This part is the body of a 1U cable management panel: it spans a 19-inch rack and carries five cord rings on its front.

- Datum: middle of the front face.
- Rack: 482.6 mm wide, unit height 44.45 mm, M6 or 10-32 screws at 465.1 x 31.75 mm, 450 mm clear between the rails. Stay within 15 mm behind the front face.
- Rings at x = 0, ±106 and ±212 mm, each with a foot 9 mm wide, from 16.5 mm above to 20.5 mm below the datum. Each has 3 mm screws from behind at 8.5 mm above and 12.5 mm below, and a 2 mm peg, 1.5 mm long, level with the datum.
- Plugs 16 mm across must pass to the rear between the rings.
- Loads: 50 N forward at the middle ring; 500 N tension in one screw.
- At most 280 g; 50,000 a year; dry rooms.

The plugs need large openings, and these take away most of the face that has to carry 50 N across the rack. I use 1.5 mm DC01 steel, stamped in a progressive die, phosphated and powder coated. In 2 mm the part would weigh about 320 g.

Four round-ended openings of 70 x 26 mm leave strips of 8.8 mm above and below. Flat, these would see about 760 MPa; flanges 10 mm deep along both edges bring that down to about 70 MPa. The flanges are 442 mm long, so they clear the rails. A relief 2 mm wide and 3 mm deep at each end reaches past the bend and keeps the ears flat.

The ear slots are 12 x 7 mm, lying, to absorb errors in rail spacing. All fixing holes are 3.5 mm, which leaves room for paint. At 500 N the sheet may yield beside a screw head; that needs a test.

The model, in CadQuery:

```python
"""Panel. Origin in the middle of the front face; the flanges point to +y."""

import cadquery as cq

WIDTH, HEIGHT = 482.6, 43.65  # EIA-310, 1U
RACK_HOLES = (465.1, 31.75)  # EIA-310, the outer holes of one unit
SLOT = (12, 7)  # for M6 or 10-32 rack screws
SHEET, BEND_R = 1.5, 0.8
FLANGE_LENGTH, FLANGE_DEPTH, FLANGE_R = 442, 10, 1
RELIEF_WIDTH, RELIEF_DEPTH = 2, 3  # deep enough to reach past the bend
EAR_R = 2
OPENING = (70, 26)
RINGS, PITCH = 5, 106
RING_DROP = 2  # the rings sit this far under the panel's middle
SCREW_SPAN = 21  # between the two screws of a ring
PEG_Z = 2
FIXING_HOLE = 3.5  # for screws and peg, with room for the powder coat
EAR_X = FLANGE_LENGTH / 2 + RELIEF_WIDTH
RING_X = [(i - (RINGS - 1) / 2) * PITCH for i in range(RINGS)]
OPENING_X = [x + PITCH / 2 for x in RING_X[:-1]]
SCREW_Z = (-SCREW_SPAN / 2, SCREW_SPAN / 2)
FIXINGS = [(x, z - RING_DROP) for x in RING_X for z in (*SCREW_Z, PEG_Z)]

# Channel; its bottom flange is like the top one
inside = (
    cq.Workplane("YZ")
    .center(SHEET + FLANGE_DEPTH, 0)
    .rect(2 * FLANGE_DEPTH, HEIGHT - 2 * SHEET)
    .extrude(FLANGE_LENGTH / 2, both=True)
    .edges("|X")
    .fillet(BEND_R)
)
panel = (
    cq.Workplane("YZ")
    .rect(FLANGE_DEPTH, HEIGHT, centered=(False, True))
    .extrude(FLANGE_LENGTH / 2, both=True)
    .edges("|X and <Y")
    .fillet(BEND_R + SHEET)
    .cut(inside)
    .edges("|Z and >Y")
    .fillet(FLANGE_R)
)

# Ears, with a bend relief at each end of the flanges
waist = HEIGHT - 2 * RELIEF_DEPTH + RELIEF_WIDTH
relief_x = EAR_X - RELIEF_WIDTH / 2
relief_z = (waist - RELIEF_WIDTH) / 2
bridge = (
    cq.Workplane("XZ")
    .moveTo(EAR_X - RELIEF_WIDTH, -waist / 2)
    .threePointArc((relief_x, -relief_z), (EAR_X, -waist / 2))
    .lineTo(EAR_X, waist / 2)
    .threePointArc((relief_x, relief_z), (EAR_X - RELIEF_WIDTH, waist / 2))
    .close()
    .extrude(-SHEET)
)
ear = (
    cq.Workplane("XZ")
    .center(EAR_X, 0)
    .rect(WIDTH / 2 - EAR_X, HEIGHT, centered=(False, True))
    .extrude(-SHEET)
    .edges("|Y")
    .fillet(EAR_R)
    .union(bridge)
)
panel = panel.union(ear).union(ear.mirror("YZ"))

# Rack slots and cable openings
slots = cq.Workplane("XZ").rarray(*RACK_HOLES, 2, 2).slot2D(*SLOT).extrude(-SHEET)
openings = (
    cq.Workplane("XZ")
    .pushPoints([(x, 0) for x in OPENING_X])
    .slot2D(*OPENING)
    .extrude(-SHEET)
)
# Holes for two screws and a peg under each ring's foot
fixings = cq.Workplane("XZ").pushPoints(FIXINGS).circle(FIXING_HOLE / 2).extrude(-SHEET)

result = panel.cut(slots).cut(openings).cut(fixings)
```
